- Fixed stop for a rocking suspension crank on a tracked robot; the crank strikes it, through a rubber sleeve, at both ends of its swing.
- Datum: the outer face of the hull wall.
- Behind that face: 5 mm of wall with a 12.2 mm hole, then a 15 mm bar tapped M12 through.
- The crank is a 20 mm plate that moves between 9 and 29 mm from the wall. The pin stands in a 38 mm hole in it.
- The sleeve has a 14 mm bore and must be held across the plate's full thickness.
- Worst knock: 1.4 kN across the pin, 19 mm from the wall.
- Mud and water; replaceable from outside with a spanner.
- 80 a year.

A knock 19 mm out from the wall makes 27 N m. On the thread's 9.6 mm relief alone that would be 306 MPa, again and again. So the pin seats on a wide shoulder and is clamped there. A 24 mm hexagon round a 12.2 mm hole stays shut with 7 kN of preload, and a normally tightened M12 gives over 20 kN.

The hexagon is also the spanner's grip, so the pin is turned from hexagon bar in 42CrMo4 and blackened. It is 7.4 mm thick, which leaves 1.6 mm to the moving crank.

Beyond it the pin is 14.5 mm thick, so that the 14 mm sleeve grips it. Bending at its root is 1,400 × 11.6 / 299 = 54 MPa. It ends 30 mm from the wall, 1 mm past the crank.

The stud is 20 mm long and fills the tapped bar. Its 3 mm relief lies inside the wall's plain hole.

The model, in build123d:

```python
"""Stop pin."""

from math import cos, dist, pi, radians, sin
from build123d import *

HULL_WALL = 5
PIVOT_PAD = (190, 50, 15)
CRANK_T = 20
BUSH = (25, 18.5, 28, 1.5)
CRANK_HUB = (40, 74)
STOP_HEX = 24
PIN_FLANGE = 7.4
PIN_STUD = HULL_WALL + PIVOT_PAD[2]
END_PLAY = 0.1
STOP_PIN = 14.5
CRANK_INNER = PIN_FLANGE + END_PLAY + BUSH[3]  # from the hull's wall
PIVOT_END = CRANK_INNER + CRANK_HUB[1] + BUSH[3] + END_PLAY
AXLE_RELIEF = (9.6, 3)  # diameter, width


def polar(r, angle):
    return r * cos(radians(angle)), r * sin(radians(angle))


def bolt_circle(r, count, start=None):
    """Evenly spaced places, the first half a pitch from x."""
    return [polar(r, (180 / count if start is None else start) + 360 * k / count) for k in range(count)]


def outline(corners):
    """A face from its corners; a third number rounds that corner."""
    area = sum(a[0] * b[1] - a[1] * b[0] for a, b in zip(corners, [*corners[1:], corners[0]]))
    with BuildSketch() as sketch:
        Polygon(*[c[:2] for c in (corners if area > 0 else corners[::-1])], align=None)
        for x, y, *radius in corners:
            if radius:
                fillet(sketch.vertices().sort_by_distance((x, y, 0))[0], radius[0])
    return sketch.sketch


def chamfered(profile):
    """A lathe profile (radius, z) with its chamfers drawn out; a third number chamfers that corner."""
    points = []
    for before, (r, z, *size), after in zip([profile[-1], *profile], profile, [*profile[1:], profile[0]]):
        for other in (before, after) if size else ():
            share = size[0] / dist((r, z), other[:2])
            points.append((r + (other[0] - r) * share, z + (other[1] - z) * share))
        points += [] if size else [(r, z)]
    return points


def section(profile):
    """The half section of a turned piece, to revolve about z."""
    return Plane.XZ * outline(chamfered(profile))


def hexagon(across_flats):
    return outline(bolt_circle(across_flats / 2 / cos(pi / 6), 6, 0))


def pin_profile(m, relief, across_flats, d, end):
    """A pin that screws into the hull's pad and seats on its wide hexagon; z = 0 is the wall."""
    neck, corner = relief[0] / 2, across_flats * 7 / 12
    return [(0, -PIN_STUD), (m / 2, -PIN_STUD, m / 10), (m / 2, -relief[1]), (neck, -relief[1]), (neck, 0), (across_flats / 2, 0), (corner, across_flats / 20),
            (corner, PIN_FLANGE - across_flats / 20), (across_flats / 2, PIN_FLANGE), (d / 2, PIN_FLANGE), (d / 2, end, 1), (0, end)]


STOP_PIN_SIZES = (12, AXLE_RELIEF, STOP_HEX, STOP_PIN, CRANK_INNER + CRANK_T + 1)

with BuildPart() as part:
    revolve(section(pin_profile(*STOP_PIN_SIZES)), Axis.Z)
    extrude(hexagon(STOP_HEX), PIVOT_END, both=True, mode=Mode.INTERSECT)

result = part.part
```
